Cover for a drone's controller board. The board lies in a tray whose rim is 57 × 45 mm, with 2.5 mm corner radii, flush with the board's upper face. Work from the board's centre, x along its 52 mm side.

Four 2.2 mm tapping screws come up through 2.7 mm holes in the board at x ±22.5, y ±16.5 and stand 5.8 mm above it. They must clamp lid, board and tray together.

Cable sockets line both long edges, within 17 mm of the middle, and their plugs go in with the lid on. Allow at least 6 mm of height above the board. A push button, up to 7 mm square, at (19, 0) has to be pressed from outside, and a status lamp at (19, −7) has to be seen. The case flies outdoors in dry weather. Two per aircraft make 400 a year.

The lid is a shallow box, printed in PETG upside down on its top, so the roof lies on the bed and walls and posts rise without supports.

It is 8.8 mm high with a 1.4 mm roof, which leaves 7.4 mm over the board. The outline matches the tray's rim, and the walls are 1.8 mm thick.

A post in each corner reaches down to the board and clamps it on the tray. Each has a 1.8 mm pilot hole, 7.4 mm deep, so the 5.8 mm of screw cuts its own thread and does not reach the roof.

Both long walls are open over 37 mm, up to the roof. That clears the sockets by 1.5 mm at each end and stops 1 mm short of the posts. A 2.5 mm hole shows the lamp. The 8 mm square window leaves a 7 mm button 0.5 mm a side. The screws' play in the board's holes lets the lid sit 0.25 mm off, so a 7.2 mm window, with 0.1 mm a side, could jam the button. The top edge has a 0.6 mm chamfer.

The model, in FreeCAD:

```python
"""Case lid."""

import FreeCAD as App
import Part
from FreeCAD import Vector

BOARD_T = 1.6
CONTROL_PITCH = (45, 33)
CASE, CASE_WALL, CASE_ROOF, CASE_SEAT, CASE_H, CASE_BOSS, CASE_PORT = (57, 45), 1.8, 1.4, 4.2, 14.6, 7, 37
CASE_SPLIT = CASE_SEAT + BOARD_T
SAFETY_SWITCH, SWITCH_WINDOW, STATUS_LAMP = (19, 0), 8, (19, -7)  # the window clears a 7 mm button with the lid 0.25 off


def grid(x, y):
    return [(i * x / 2, j * y / 2) for i in (-1, 1) for j in (-1, 1)]


def holes(d, places, depth):
    return [Part.makeCylinder(d / 2, depth, Vector(x, y, 0)) for x, y in places]


def box(x, y, z, center=(0, 0)):
    return Part.makeBox(x, y, z, Vector(center[0] - x / 2, center[1] - y / 2, 0))


def block(size, radius):
    part = box(*size)
    upright = [e for e in part.Edges if abs(e.CenterOfMass.z - size[2] / 2) < 1e-6]
    return part.makeFillet(radius, upright)


def case_corners(depth):
    boss = block((CASE_BOSS + 1, CASE_BOSS + 1, depth), 0.7)
    return [boss.translated(Vector(x, y, 0)) for x, y in grid(CONTROL_PITCH[0] + 2, CONTROL_PITCH[1] + 2)]


height = CASE_H - CASE_SPLIT
part = block((*CASE, height), 2.5)
part = part.makeChamfer(0.6, [e for e in part.Edges if e.CenterOfMass.z > height - 1e-6])

depth = height - CASE_ROOF
cavity = box(CASE[0] - 2 * CASE_WALL, CASE[1] - 2 * CASE_WALL, depth)
cavity = cavity.fuse(box(CASE_PORT, 2 * CASE[1], depth)).removeSplitter()
cavity = cavity.cut(case_corners(depth))

part = part.cut(cavity)
part = part.cut(holes(1.8, grid(*CONTROL_PITCH), depth))
part = part.cut(box(SWITCH_WINDOW, SWITCH_WINDOW, CASE_H, SAFETY_SWITCH))
part = part.cut(Part.makeCylinder(1.25, CASE_H, Vector(*STATUS_LAMP, 0)))

result = part.removeSplitter()
Part.show(result)
```
